Each edge of a small square deck on a classroom solar tracker gets a low upright trim piece at its middle; it carries no working load. It stands in a slot 8.2 x 2.2 mm that goes through the 2 mm deck. A servo arm sweeps 11 mm above the deck's top face and must never touch it. Pupils fit the pieces by hand, indoors, and 8,000 are needed a year.

With no load to carry, the piece only has to stand straight, clear the arm and cost next to nothing. A flat shape cut by laser from 2 mm plywood fits the 2.2 mm slot directly.

The visible part is a half disc of 5.5 mm radius. It rises 5.5 mm, half the height to the arm, and has no corner to catch a sleeve. Its flat side is 11 mm long and the tenon 8 mm, so a 1.5 mm shoulder on each side rests on the deck and sets the height. The tenon is 2 mm deep and ends flush with the deck's underside. Chamfers of 0.4 mm on its corners help small hands find the slot, and a drop of wood glue takes up the 0.2 mm of play.

CAD program (CadQuery, mm):

```python
"""Peg."""

import cadquery as cq

PLY = 2
LEAD_IN = 0.4  # on the corners of each tenon
PEG_R, PEG_TENON = 5.5, 8


def tenon(width):
    """A tenon through one sheet, hanging from its shoulder on the x axis."""
    return (
        cq.Workplane("XY", origin=(0, -PLY, 0))
        .box(width, PLY, PLY, centered=(True, False, False))
        .edges("|Z and <Y")
        .chamfer(LEAD_IN)
    )


tab = tenon(PEG_TENON)
peg = (
    cq.Workplane("XY")
    .moveTo(PEG_R, 0)
    .threePointArc((0, PEG_R), (-PEG_R, 0))
    .close()
    .extrude(PLY)
    .union(tab)
)

result = peg
```
